Two ball bearings carry a small gear shaft in a blind corner of a robot's wrist. Something must keep their inner rings apart.

- Bearings: 10 × 22 × 6 mm. The facing sides are 20.5 mm apart.
- Inner rings are 13.8 mm across at the face; outer rings begin at 14.2 mm and stand still.
- Both bearings sit in one 22 mm bore, whose axis may lie level during assembly.
- The 10 mm shaft, with a 0.5 mm chamfer, is pushed through last. Nobody can reach in to line things up.
- A screw on the shaft's end clamps the inner rings with about 3 kN.
- 525 rpm, in grease.
- 400 a year.

A plain tube would carry the load and spoil the assembly. It may only touch the inner rings, so its ends are 13.5 mm across, and a tube of that size would drop 4.2 mm off centre in the 22 mm bore. The shaft would hit its face.

So the spacer has a belly of 21 mm between its ends. It can drop only 0.5 mm, and the chamfers on shaft and bore, 0.5 mm each, lift it into line. Once the shaft is in, the belly turns free of the bore by about 0.5 mm. It stops 2 mm short of each bearing, clear of the outer rings.

The bore is 10.2 mm, an easy fit on the shaft. On the end rings, inside whose chamfers 45 mm² remain, 3 kN presses with 3,000 / 45 = 67 MPa, which plain C45 bears without hardening. The spacer is turned from bar, 20.5 mm long, and its ends must be parallel, because the clamped rings follow them.

The model, in CadQuery:

```python
"""Bearing spacer."""

import cadquery as cq

PINION_BEARING, PINION_BEARINGS_X = (10, 22, 6), (-59, -32.5)  # 6900
SPACER_X = PINION_BEARINGS_X[0] + PINION_BEARING[2], PINION_BEARINGS_X[1]

# between the inner rings; its belly keeps it in line until the shaft is in
belly = (
    cq.Workplane("XY", origin=(0, 0, SPACER_X[0] + 2))
    .circle((PINION_BEARING[1] - 1) / 2)
    .extrude(SPACER_X[1] - SPACER_X[0] - 4)
    .edges("%CIRCLE")
    .chamfer(0.5)
)

spacer = (
    cq.Workplane("XY", origin=(0, 0, SPACER_X[0]))
    .circle(13.5 / 2)
    .extrude(SPACER_X[1] - SPACER_X[0])
    .union(belly)
    .faces(">Z")
    .workplane()
    .hole(PINION_BEARING[0] + 0.2)
    .faces("<Z or >Z")
    .edges(cq.selectors.RadiusNthSelector(0))
    .chamfer(0.5)
)

result = spacer
```
